One side of a robot wrist turns on this part, and a small fast shaft runs through it to a gear inside. All heights are outward from the wrist's side face.

- Wrist: 26 mm bore, four M3 threads on a 33 circle.
- Wrist bearing 40 x 52 x 7, inner ring from 3.5 to 10.5. Its outer ring sits in the forearm. Up to 400 N radial.
- Shaft: two 8 x 16 x 5 ball bearings, from 1.4 to 6.4 and from 13.4 to 18.4. Their inner rings are 10.6 across.
- Lip seal 10 x 14 x 3 between them, on a 10 mm sleeve round the shaft, to keep the wrist's grease off a belt outside.
- The gear sits behind the first bearing and goes in with the shaft. Its back is at -0.6, its hub is 13 across, and its teeth, 17.4 across, start at -7.7.

A belt pulley's rim starts at 19. The shaft turns at up to 5,300 rpm. 400 a year.

Both bearing systems share one axis, so I turn them in one piece of C45.

A 25.96 spigot, 4 long, centres it in the wrist. Its play would let grease through to the screw holes and on to the belt, so the face goes on with sealant. Above the face a 43 flange makes the shoulder for the wrist bearing, whose inner ring is pressed onto a journal of 40.02. The M3 screws pass lengthwise through that journal and their heads sit on its end. This leaves only 1.8 mm of wall outside the holes, but the ring supports it and 400 N is little.

Beyond the journal a 24 mm neck carries the outer ball bearing and stops at 18.4, short of the pulley.

The ball bearing seats are 15.988, tight on the outer rings. Between them a 13 mm bore forms the shoulder and clears the inner ring. The seal gets a 14 mm seat 4 deep, so its back stays off the outer bearing. The 19 mm mouth lets the first bearing in and clears the gear's hub. The teeth lie beyond the spigot, in the wrist's bore.

The part in CadQuery (millimetres):

```python
"""Trunnion."""

import cadquery as cq

LEAD = 0.5  # lead-in chamfer
PILOT_PLAY = 0.04  # comes off every spigot that is slid into a bore
PRESS = 0.02  # interference of large inner rings: m5
SNUG = 0.012
CLEAR = {3: 3.4, 4: 4.5, 5: 5.5, 6: 6.6, 8: 9, 10: 11, 12: 13.5, 16: 18}

J6_MODULE, J6_PINION_Z, J6_WHEEL_Z = 0.8, 30, 66
MITRE_BACK = 16
CROSS_SEAL = (10, 14, 3)
J5_BEARING = (40, 52, 7)
B688 = (8, 16, 5)
J5_BEARING_Y = 58.5
WRIST_HALF = 55
UPRIGHT_Y = J6_MODULE * (J6_PINION_Z + J6_WHEEL_Z) / 2
TRUNNION_PILOT, TRUNNION_SCREWS = 26, (33 / 2, 45, 360, 4)  # bolt circle: radius, start, sweep, count
BREAK = 0.3
BEARING_GAP = 7
MITRE_Y = UPRIGHT_Y + MITRE_BACK

SEAL_SEAT = CROSS_SEAL[2] + 1  # deep enough to keep the seal's back off the bearing
TWIN_L = 2 * B688[2] + BEARING_GAP
CROSS_COLLAR = 2  # length of the shaft's collar, between the gear and the first bearing
CROSS_BEARING_Y = MITRE_Y + CROSS_COLLAR
JOURNAL_LOW, TRUNNION_LOW = J5_BEARING_Y - WRIST_HALF, CROSS_BEARING_Y - WRIST_HALF
JOURNAL_HIGH = JOURNAL_LOW + J5_BEARING[2]
TRUNNION_HIGH = TRUNNION_LOW + TWIN_L

# diameters
pilot = TRUNNION_PILOT - PILOT_PLAY
journal = J5_BEARING[0] + PRESS
seat = B688[1] - SNUG
seal = CROSS_SEAL[1]

# the shoulder between the two small bearings, in which a lip seal sits
shoulder_low = TRUNNION_LOW + B688[2]
shoulder_high = shoulder_low + BEARING_GAP

# (diameter, height) corners
outside = [
    (pilot, -4), (pilot, 0), (43, 0), (43, JOURNAL_LOW),
    (journal, JOURNAL_LOW), (journal, JOURNAL_HIGH), (24, JOURNAL_HIGH), (24, TRUNNION_HIGH),
]
inside = [
    (19, -4), (19, TRUNNION_LOW), (seat, TRUNNION_LOW), (seat, shoulder_low),
    (13, shoulder_low), (13, shoulder_high - SEAL_SEAT), (seal, shoulder_high - SEAL_SEAT),
    (seal, shoulder_high), (seat, shoulder_high), (seat, TRUNNION_HIGH),
]


def rims(*places):
    """Picks the round edges with the given diameters and heights."""
    return lambda e: e.geomType() == "CIRCLE" and any(
        abs(e.radius() - d / 2) < 1e-3 and abs(e.Center().z - z) < 1e-3 for d, z in places
    )


trunnion = (
    cq.Workplane("XZ")
    .polyline([(d / 2, z) for d, z in outside + inside[::-1]])
    .close()
    .revolve(360, (0, 0), (0, 1))
)
trunnion = trunnion.edges().filter(rims((journal, JOURNAL_HIGH), (24, TRUNNION_HIGH))).chamfer(LEAD)
trunnion = (
    trunnion.edges()
    .filter(rims(
        (pilot, -4), (43, 0), (19, -4),
        (seat, TRUNNION_LOW), (seal, shoulder_high), (seat, TRUNNION_HIGH),
    ))
    .chamfer(BREAK)
)

screws = (
    cq.Workplane("XY")
    .polarArray(*TRUNNION_SCREWS)
    .circle(CLEAR[3] / 2)
    .extrude(JOURNAL_HIGH + 0.5)
)

result = trunnion.cut(screws)
```
